- Carries three player figures across a foosball table; a child slides and spins it by its capped ends.
- Datum: the rod's middle.
- Bushes: 8.35 mm bore, bearing 180.5 mm either side; their collars end at 187.5 mm.
- Travel: 52 mm each way. The end that is drawn in must still stand 25 mm clear of the collar.
- Figures: 8.25 mm bore, at 0 and 100 mm either side, each fixed by an M2.5 screw across the rod.
- Rubber bumpers: 7.6 mm bore, gripping the rod beside the outer figures.
- Soft end caps: 7.6 mm bore, 7.5 mm deep. A ring inside, 6.6 mm across, lies 3.8 to 5.2 mm from the bottom.
- Load: 40 N down on an end that is pulled out.
- Hands are damp at times. 90,000 a year.

I use E355 precision tube, 8 mm outside with a 2 mm wall, left hard as drawn and chromed against damp hands. The wall gives each M2.5 screw about four turns of thread on either side.

The length is 537 mm. With the rod fully across, the short end still stands 29 mm outside its collar. The long end is then 140 mm beyond the bush, so 40 N makes 5.6 N·m there and 5.2 N·m at the outer figure's hole. With a section modulus of about 25 mm³, that is roughly 205 MPa, well under the tube's yield.

Each end has a turned groove, 2 mm wide and 6.6 mm across, starting 3.5 mm in. The cap's ring drops into it with 0.3 mm to spare each way. A 0.5 mm chamfer brings the tip down to 7 mm, so it enters the tight bumpers and caps without cutting them.

The model, in CadQuery:

```python
"""Red rod."""

import cadquery as cq

ROD_D = 8
ROD_WALL, ROD_CHAMFER = 2, 0.5
RED_REACH = 271
FIGURE_M = 2.5
FIGURE_XS = (-100, 0, 100)
CAP_L = 10
CAP_DEPTH, NICK_D, NICK_W, NICK_IN = 7.5, 6.6, 2, 3.5  # a ring in the cap catches in a groove of the rod
FIGURE_HOLES = [(x, FIGURE_M) for x in FIGURE_XS]
RED_ROD = RED_REACH - CAP_L + CAP_DEPTH, FIGURE_HOLES


def rod(half, holes, grooved=False):
    tube = (
        cq.Workplane("YZ", origin=(-half, 0, 0))
        .circle(ROD_D / 2)
        .extrude(2 * half)
        .faces("<X or >X")
        .edges()
        .chamfer(ROD_CHAMFER)
        .faces(">X")
        .workplane()
        .hole(ROD_D - 2 * ROD_WALL)
    )
    if grooved:
        for s in (-1, 1):
            groove = (
                cq.Workplane("YZ", origin=(s * (half - NICK_IN - NICK_W / 2), 0, 0))
                .circle(NICK_D / 2 + ROD_WALL)
                .circle(NICK_D / 2)
                .extrude(NICK_W / 2, both=True)
            )
            tube = tube.cut(groove)
    for x, d in holes:
        tube = tube.cut(cq.Workplane("XZ", origin=(x, 0, 0)).circle(d / 2).extrude(ROD_D, both=True))
    return tube


result = rod(*RED_ROD, grooved=True)
```
